An aluminium pump rotor turns at 48,000 rpm on two ball bearings, and this shaft joins them. Heights run from the lower bearing's underside.

- Nut, M10 × 0.75, below z 0; its top 3 mm centres on the 12 mm journal. The shaft must be held while the nut turns.
- Lower bearing, 12 mm bore, z 0 to 8, then a 0.5 mm shim.
- Magnet carrier, 12.50 mm bore, z 8.5 to 58.5; it should grip only in its top 10 mm.
- Upper bearing, 15 mm bore, z 121.5 to 130.5, pushed upward by a 70 N spring.
- Rotor, 22.00 mm bore, z 137 to 202.5, where a cup 38 mm across opens upward. The shaft enters from there, with the rotor at 100 °C. In service a shrunk steel ring squeezes the bore tight.

Motor torque 0.064 N m at full speed; vacuum, about 100 °C. 1,500 a year.

At this speed the seats must share one axis, so the shaft is turned from aged 17-4PH bar and ground between centres. Both ends keep their centre holes.

The steps fall one way. A head 35 mm across and 5 mm thick lands in the rotor's cup. Below it come 22.02 mm for the rotor, an 18 mm shoulder for the upper bearing, its 15 mm seat, then 12.5 mm, 12 mm and the thread. Bearings and carrier therefore all slide on from below.

The rotor seat is 0.02 mm tight. At 100 °C the bore grows by 0.04 mm, so the shaft drops in; in service the ring keeps the grip.

Under the carrier the shaft measures 12.49 mm and slides; only the last 10 mm, at 12.52 mm, grips. Above that it is 14.8 mm, so the upper bearing passes freely until its seat. A 4 mm hexagon socket in the lower end holds the shaft against the nut.

The model, in OpenSCAD:

```openscad
// Shaft. z = 0 is its lower end, 10.5 mm below the lower bearing's underside.

$fn = 96;
eps = 0.01;

NUT_PITCH = 0.75;
LEAD = 0.5;  // lead-in chamfers
SPIGOT_TOP = 121;
DISC_T = 3;
DRAG_GAP = 0.5;
ROTOR_Z = SPIGOT_TOP - DRAG_GAP - DISC_T;
CUP_Z = 132.5;
SEAT_R = 11;
SEAT_SHRINK = 0.01;  // fits are given a side; the shaft drops into the rotor at 100 C
NOSE_Z = 67;
// bore, outside, width: the 6001 locates the rotor, the 6002 slides
LOWER_BEARING = [12, 28, 8];
UPPER_BEARING = [15, 32, 9];
// heights of the shaft's end and the bearings above the pump's underside, as are SPIGOT_TOP and CORE_Z
SHAFT_Z = 37;
LOWER_Z = 47.5;
UPPER_Z = 169;
SHAFT_R = 7.4;
SHOULDER_R = 9;
HEAD_R = 17.5;
HEAD_T = 5;
// a key holds the shaft while its nut is turned
HEX_FLATS = 4;
HEX_DEPTH = 5;
NUT_D = 10;
NUT_PILOT = 3;
SHIM_T = 0.5;
CARRIER_BORE_R = 6.25;
CARRIER_FIT = 0.01;
CARRIER_HEAD_H = 12;
CORE_Z = 69;
CORE_H = 25;
SHIM_Z = LOWER_Z + LOWER_BEARING[2];
CARRIER_Z = SHIM_Z + SHIM_T;
CARRIER_H = CORE_Z + CORE_H + CARRIER_HEAD_H - CARRIER_Z;

function thread_root(d, pitch) = d / 2 - 0.7 * pitch;

// radius and start of each step, from the lower end
SHAFT_STEPS = [
    [NUT_D / 2, 0],
    [LOWER_BEARING[0] / 2, LOWER_Z - NUT_PILOT + LEAD - SHAFT_Z],
    [CARRIER_BORE_R - CARRIER_FIT / 2, CARRIER_Z + LEAD - SHAFT_Z],
    [CARRIER_BORE_R + CARRIER_FIT, CORE_Z + CORE_H + 2 - SHAFT_Z],  // tight only under the carrier's head
    [SHAFT_R, CARRIER_Z + CARRIER_H - SHAFT_Z],
    [UPPER_BEARING[0] / 2, UPPER_Z - LEAD - SHAFT_Z],
    [SHOULDER_R, UPPER_Z + UPPER_BEARING[2] - SHAFT_Z],
    [SEAT_R + SEAT_SHRINK, ROTOR_Z + NOSE_Z - LEAD - SHAFT_Z],
    [HEAD_R, ROTOR_Z + CUP_Z - SHAFT_Z]
];
SHAFT_L = SHAFT_STEPS[len(SHAFT_STEPS) - 1][1] + HEAD_T;
THREAD_L = SHAFT_STEPS[1][1];
RELIEF_W = 2;
CENTRE_R = 1.75;
HEX_CENTRE_R = 2.75;

// Outline of the steps, each with a lead-in; a step lower than LEAD gets a cone over its full height.
function shaft_profile(steps) = [
    for (i = [0 : len(steps) - 1])
        let (
            r = steps[i][0],
            z0 = steps[i][1],
            z1 = i < len(steps) - 1 ? steps[i + 1][1] : SHAFT_L,
            last = i > 0 ? steps[i - 1][0] : 0
        )
        each concat(
            r - LEAD > last ? [[r - LEAD, z0]] : [],
            [[r, z0 + LEAD], [r, z1]]
        )
];

cone = 1 / tan(30);

module half_section() {
    root = thread_root(NUT_D, NUT_PITCH);
    difference() {
        polygon(concat(
            [[0, cone * HEX_CENTRE_R], [HEX_CENTRE_R, 0]],
            shaft_profile(SHAFT_STEPS),
            [[CENTRE_R, SHAFT_L], [0, SHAFT_L - cone * CENTRE_R]]
        ));
        // thread relief
        translate([root, THREAD_L - RELIEF_W])
            square([NUT_D / 2 - root + eps, RELIEF_W]);
    }
}

module hex_socket() {
    translate([0, 0, -eps])
        linear_extrude(HEX_DEPTH + eps)
            circle(r = HEX_FLATS / 2 / cos(30), $fn = 6);
    // pilot drill, its facets parallel to the hexagon's flats
    translate([0, 0, HEX_DEPTH - eps])
        rotate(180 / $fn)
            cylinder(d = HEX_FLATS, h = 2 + eps);
}

difference() {
    rotate_extrude() half_section();
    hex_socket();
}
```
